Electronics box on a climbing robot, outdoors: design the floor and the ground-facing wall, which carry the units. Datum: middle of the closed box's 145 × 274 underside; x up the building, y across, z outward.

A 1.2 mm hood, 145 × 274 × 149 outside, closes the rest. Its M3 screws, both sides, x/z: −35/10, 52/10, −62.5/125. Inside its upper face lies 3 mm foam, to be pressed 1 mm.

Floor, x/y: M4 mounts ±55.5/±118; M3 board pillars −60 and 30/±58, −44 and 30/±73 and ±119; M3 supply 52/±80.

Wall, y/z: M16 sockets at z 118, y −118, −72, −46, −20, 6, 32, 118; M24 socket 72/107; M3 network unit −50 and 10/68; 50 mm fan −96/62, M3 on 40 square; air outlet 62/50; M4 earth studs 108/78, 54, 30.

Twelve yearly.

With floor and wall in one piece, the boards and panel sockets can be wired with the hood off. I cut it by laser from 1.21 mm 5052 and fold it with a 1.6 mm inside radius.

Floor and wall each have a 17 mm lip at both sides. The lips lie against the inside of the hood and carry the pressed-in nuts for its six screws. They are folded before the wall is raised, and a 4 mm gap keeps floor lips and wall lips apart at the corner.

The floor ends at x 69.3, which presses the hood's foam by 1 mm. The wall stops 0.3 mm under the hood's top.

Air enters and leaves through two grilles, each of nine slots 3 mm wide within a 48 mm circle. They are in the wall that faces the ground, away from falling rain. Socket holes have 0.3 mm of play.

The model, in FreeCAD:

```python
"""Box base."""

import math

import FreeCAD as App
import Part
from FreeCAD import Vector

CLEAR = {3: 3.4, 4: 4.5, 5: 5.5, 6: 6.6, 8: 9, 10: 11}
CLINCH = {3: (4.2, 6.3, 1.5), 4: (5.4, 7.9, 2), 5: (6.4, 8.7, 2)}  # shank, body, height
SIDES = (-1, 1)
BOX_L = 145
BOX_W = 274
BOX_H = 149
BOX_T = 1.21
BOX_R = 1.6
BOX_LIP = 17
MOUNTS = [(x, y) for x in (-55.5, 55.5) for y in (-118, 118)]
HOOD_SCREWS = ((-35, 10), (52, 10), (-62.5, 125))
SOCKET_YS, SOCKET_Z, SOCKET_D = (-118, -72, -46, -20, 6, 32, 118), 118, 16
TETHER_AT, TETHER_D = (72, 107), 24
SUPPLY_X = 52
SUPPLY_YS = (-80, 80)
ROOF_SEAL_T = 3
ROOF_SEAL_PRESS = 1
BOX_FAN_AT = (-96, 62)
BOX_FAN_PITCH = 40
OUTLET_AT = (62, 50)
GRILLE_R, GRILLE_SLOT, GRILLE_PITCH, GRILLE_SLOTS = 23, 3, 5, 9
NETWORK_AT = (-20, 68)
NETWORK_PITCH = 60
EARTH_Y = 108
EARTH_ZS = (78, 54, 30)
STUD_D = 4
BOARD_INSET = 5
CONTROL_BOARD, CONTROL_AT = (100, 126), (-15, 0)
DRIVE_BOARD, DRIVE_ATS = (84, 56), ((-7, -96), (-7, 96))


def corners(dx, dy):
    return [(sx * dx / 2, sy * dy / 2) for sx in (-1, 1) for sy in (-1, 1)]


def floor_holes(points, d):
    return [Part.makeCylinder(d / 2, BOX_T, Vector(x, y, 0)) for x, y in points]


def wall_holes(points, d):
    return [Part.makeCylinder(d / 2, BOX_T, Vector(-BOX_L / 2, y, z), Vector(1, 0, 0)) for y, z in points]


def wall_slot(y, z, length, width):
    x, r = -BOX_L / 2, width / 2
    h = length / 2 - r
    a, b = Vector(x, y - h, z - r), Vector(x, y + h, z - r)
    c, d = Vector(x, y + h, z + r), Vector(x, y - h, z + r)
    profile = Part.Wire([
        Part.LineSegment(a, b).toShape(),
        Part.Arc(b, Vector(x, y + h + r, z), c).toShape(),
        Part.LineSegment(c, d).toShape(),
        Part.Arc(d, Vector(x, y - h - r, z), a).toShape(),
    ])
    return Part.Face(profile).extrude(Vector(BOX_T, 0, 0))


def flange(at, outward, up, width, height, t, r):
    """A square bend and its leg. at: the middle of the edge where the flat ends, on the bend's outer face."""
    outward, up = Vector(*outward), Vector(*up)
    along = outward.cross(up)
    start = Vector(*at) - along * (width / 2)

    def point(x, y):
        return start + outward * x + up * y

    s = math.sqrt(0.5)
    bend = r + t
    profile = Part.Wire([
        Part.Arc(point(0, 0), point(bend * s, bend - bend * s), point(bend, bend)).toShape(),
        Part.LineSegment(point(bend, bend), point(bend, height)).toShape(),
        Part.LineSegment(point(bend, height), point(r, height)).toShape(),
        Part.LineSegment(point(r, height), point(r, bend)).toShape(),
        Part.Arc(point(r, bend), point(r * s, bend - r * s), point(0, t)).toShape(),
        Part.LineSegment(point(0, t), point(0, 0)).toShape(),
    ])
    return Part.Face(profile).extrude(along * width)


def board_holes(size, at=(0, 0)):
    return [(at[0] + x, at[1] + y) for x, y in corners(size[0] - 2 * BOARD_INSET, size[1] - 2 * BOARD_INSET)]


BOARD_HOLES = board_holes(CONTROL_BOARD, CONTROL_AT) + [hole for at in DRIVE_ATS for hole in board_holes(DRIVE_BOARD, at)]
NETWORK_HOLES = [(NETWORK_AT[0] + side * NETWORK_PITCH / 2, NETWORK_AT[1]) for side in SIDES]
BOX_BEND = BOX_R + BOX_T
BOX_FAN_SCREWS = corners(BOX_FAN_PITCH, BOX_FAN_PITCH)
ROOF_SEAL_X = BOX_L / 2 - BOX_T - ROOF_SEAL_T


def make_box_base():
    """The floor, and the lower wall with all the sockets and both grilles."""
    back, flat = BOX_BEND - BOX_L / 2, BOX_W / 2 - BOX_T - BOX_BEND
    front, top, gap = ROOF_SEAL_X + ROOF_SEAL_PRESS, BOX_H - BOX_T - 0.3, BOX_LIP + 4

    floor = Part.makeBox(front - back, 2 * flat, BOX_T, Vector(back, -flat, 0))
    flanges = [flange((back, 0, 0), (-1, 0, 0), (0, 0, 1), 2 * flat, top, BOX_T, BOX_R)]
    for side in SIDES:
        flanges.append(flange(((gap - BOX_L / 2 + front) / 2, side * flat, 0), (0, side, 0), (0, 0, 1), front - gap + BOX_L / 2, BOX_LIP, BOX_T, BOX_R))
        flanges.append(flange((-BOX_L / 2, side * flat, (gap + top - 3) / 2), (0, side, 0), (1, 0, 0), top - 3 - gap, BOX_LIP, BOX_T, BOX_R))
    base = floor.multiFuse(flanges).removeSplitter()

    cuts = floor_holes(MOUNTS, CLEAR[4])
    cuts += floor_holes(BOARD_HOLES, CLINCH[3][0])
    cuts += floor_holes([(SUPPLY_X, y) for y in SUPPLY_YS], CLEAR[3])

    cuts += wall_holes([(y, SOCKET_Z) for y in SOCKET_YS], SOCKET_D + 0.3)
    cuts += wall_holes([TETHER_AT], TETHER_D + 0.3)
    cuts += wall_holes(NETWORK_HOLES, CLEAR[3])
    cuts += wall_holes([(EARTH_Y, z) for z in EARTH_ZS], STUD_D)
    cuts += wall_holes([(BOX_FAN_AT[0] + y, BOX_FAN_AT[1] + z) for y, z in BOX_FAN_SCREWS], CLEAR[3])
    for k in range(GRILLE_SLOTS):
        rise = GRILLE_PITCH * (k - GRILLE_SLOTS // 2)
        for y, z in (BOX_FAN_AT, OUTLET_AT):
            cuts.append(wall_slot(y, z + rise, 2 * math.sqrt(GRILLE_R ** 2 - rise ** 2), GRILLE_SLOT))

    for x, z in HOOD_SCREWS:
        cuts.append(Part.makeCylinder(CLINCH[3][0] / 2, BOX_W, Vector(x, -BOX_W / 2, z), Vector(0, 1, 0)))
    return base.cut(cuts).removeSplitter()


result = make_box_base()
Part.show(result)
```
